Screws don't hold in foam. This piece gives a toy's foam body a thread, so that a plastic frame can be screwed on from below and taken off again.

- Datum: the foam's level underside. The foam above is at least 15 mm deep; the nearest free wall is 5.7 mm from the screw's axis.
- The frame's floor lies 2 mm below the datum and is 0.85 mm thick. A locating ring on it, 3.8 mm inside and 0.8 mm high, surrounds the screw hole.
- Screw: 1.4 x 4 mm tapping screw, pilot 1.1 mm, driven from under the floor.
- Pull: 3 N downward, when a child tugs at a latched battery (12 N over four places). It must also not turn as the screw is driven.
- Four per craft, 400,000 a year.

Two loads matter: the pull, and the twist of the screwdriver. A 4 mm shank goes 7 mm up into the foam with glue round it. Its flank is π x 4 x 7 = 88 mm², so 3 N puts only 0.03 MPa on the joint. Two vanes, 6.6 mm across and 5 mm high, bite into the foam on either side and stop the anchor from turning. At 3.3 mm from the axis they stay inside the foam's free wall.

A 5.8 mm flange sets the depth. It is 0.95 mm thick, which fits between the foam and the frame's ring. Below it a 3.4 mm nose enters the ring and stands on the frame's floor, so the screw clamps plastic on plastic and doesn't crush foam.

ABS holds the thread and takes glue. The pilot is 4 mm deep; above it the shank is cored out to keep the wall near 1.1 mm. Pins from both ends form the two bores.

The part in CadQuery (millimetres):

```python
"""Anchor. z = 0 is the face of the flange that bears on the belly."""

import math
import cadquery as cq

DRAFT = 1  # degrees, on moulded walls
LEAD_IN = 0.3
SEAT_Z = 21  # the belly's underside over the frame
FLOOR_Z = 19
ANCHOR_NOSE_D, ANCHOR_FLANGE_D, ANCHOR_SHANK_D, ANCHOR_SHANK_L = 3.4, 5.8, 4, 7
ANCHOR_FLANGE_T, ANCHOR_CORE_D = 0.95, 1.8
ANCHOR_VANE_SPAN, ANCHOR_VANE_T, ANCHOR_VANE_H = 6.6, 1.3, 5  # two vanes keep it from turning with its screw
SCREW_L = 4
SCREW_PILOT_D = 1.1


def lean(height, angle=DRAFT):
    """How far a wall with that draft moves over its height."""
    return height * math.tan(math.radians(angle))


nose_l, r = SEAT_Z - FLOOR_Z, ANCHOR_SHANK_D / 2
body = (
    cq.Workplane("XZ")
    .polyline([
        (0, -nose_l),
        (ANCHOR_NOSE_D / 2 - LEAD_IN, -nose_l),
        (ANCHOR_NOSE_D / 2, -nose_l + LEAD_IN),
        (ANCHOR_NOSE_D / 2, -ANCHOR_FLANGE_T),
        (ANCHOR_FLANGE_D / 2, -ANCHOR_FLANGE_T),
        (ANCHOR_FLANGE_D / 2, 0),
        (r, 0),
        (r - lean(ANCHOR_SHANK_L - LEAD_IN), ANCHOR_SHANK_L - LEAD_IN),
        (r - lean(ANCHOR_SHANK_L) - LEAD_IN, ANCHOR_SHANK_L),
        (0, ANCHOR_SHANK_L),
    ])
    .close()
    .revolve(360, (0, 0, 0), (0, 1, 0))
)
vanes = (
    cq.Workplane("XY")
    .rect(ANCHOR_VANE_SPAN, ANCHOR_VANE_T)
    .extrude(ANCHOR_VANE_H, taper=DRAFT)
    .faces(">Z")
    .edges("|Y")
    .chamfer(2 * LEAD_IN)
)

depth = ANCHOR_SHANK_L + nose_l - SCREW_L
bore = (
    cq.Workplane("XZ")
    .polyline([
        (0, -nose_l),
        (SCREW_PILOT_D / 2, -nose_l),
        (SCREW_PILOT_D / 2, SCREW_L - nose_l),
        (ANCHOR_CORE_D / 2 - lean(depth), SCREW_L - nose_l),  # cored out above the thread
        (ANCHOR_CORE_D / 2, ANCHOR_SHANK_L),
        (0, ANCHOR_SHANK_L),
    ])
    .close()
    .revolve(360, (0, 0, 0), (0, 1, 0))
)

result = body.union(vanes).cut(bore)
```
